Sliding in a honed 40 mm barrel, this part turns oil pressure of up to 240 bar, from either side, into the movement of a rod. It fits on the rod's 15.95 mm seat between a shoulder and an M16 nut. An O-ring of 2 mm cord lies in a groove in that seat, 13 mm in diameter and 12.2 to 15 mm from the shoulder, and seals against this part's bore. With the rod drawn in, the shoulder is 57 mm from the barrel's closed end, where an oil hole reaches up to 20.5 mm and must stay open. At full stroke it stops against a ring-shaped nose, 25 mm inside and 32 mm outside, with 30 kN. It takes a standard double-acting seal for a groove 30 mm in diameter and 6.3 mm wide, and 2,000 a year are required.

It has to seal both ways and guide the rod's inner end. I turn it from ductile iron bar, which can run on the honed steel without separate guide rings, and cut the running faces in one chucking.

The length is 36 mm. That puts its end face 21 mm from the barrel's closed end, just clear of the oil hole. The seal groove is in the middle and leaves a guiding land of almost 14 mm on each side. The outside diameter is 39.92 mm, so the play in the bore is 0.08 mm.

The bore is 16 mm, with a small chamfer on the shoulder side so that it seats squarely. That side goes onto the rod first, so the chamfer also has to lead the O-ring in, and as drawn it is too small for that. At 45 degrees it opens to 17 mm, no wider than the O-ring stands, and its edge can nick a ring that is slightly oversize. It must become a lead-in 2 mm long at 20 degrees to the axis, which opens to 17.5 mm and ends well short of the O-ring's place. The rest of the bore is plain, for the O-ring to seal on. Under the groove 7 mm of wall remains. The end face is flat where it meets the stop, and the pressure there is 30 kN / 313 mm² = 96 MPa. The outer edges have 1 mm chamfers to enter the barrel.

The model, in CadQuery:

```python
"""Piston.

z = 0 is the face on the nut's side, 21 mm from the barrel's closed end with the rod drawn in; the rod's shoulder meets the top face.
"""

import cadquery as cq

BORE = 40
RUN_PLAY = 0.08
CHAMFER = 1
TAIL_D = 16
PISTON_L = 36
PISTON_GROOVE = (30, 6.3)

groove = (PISTON_L - PISTON_GROOVE[1]) / 2
ring = (
    cq.Workplane("XY", origin=(0, 0, groove))
    .circle(BORE / 2)
    .circle(PISTON_GROOVE[0] / 2)
    .extrude(PISTON_GROOVE[1])
)

piston = (
    cq.Workplane("XY")
    .circle((BORE - RUN_PLAY) / 2)
    .extrude(PISTON_L)
    .faces("|Z")
    .edges()
    .chamfer(CHAMFER)
    .cut(ring)
    .faces(">Z")
    .workplane()
    .hole(TAIL_D)
    .faces(">Z")
    .edges(cq.selectors.RadiusNthSelector(0))
    .chamfer(CHAMFER / 2)
)

result = piston
```
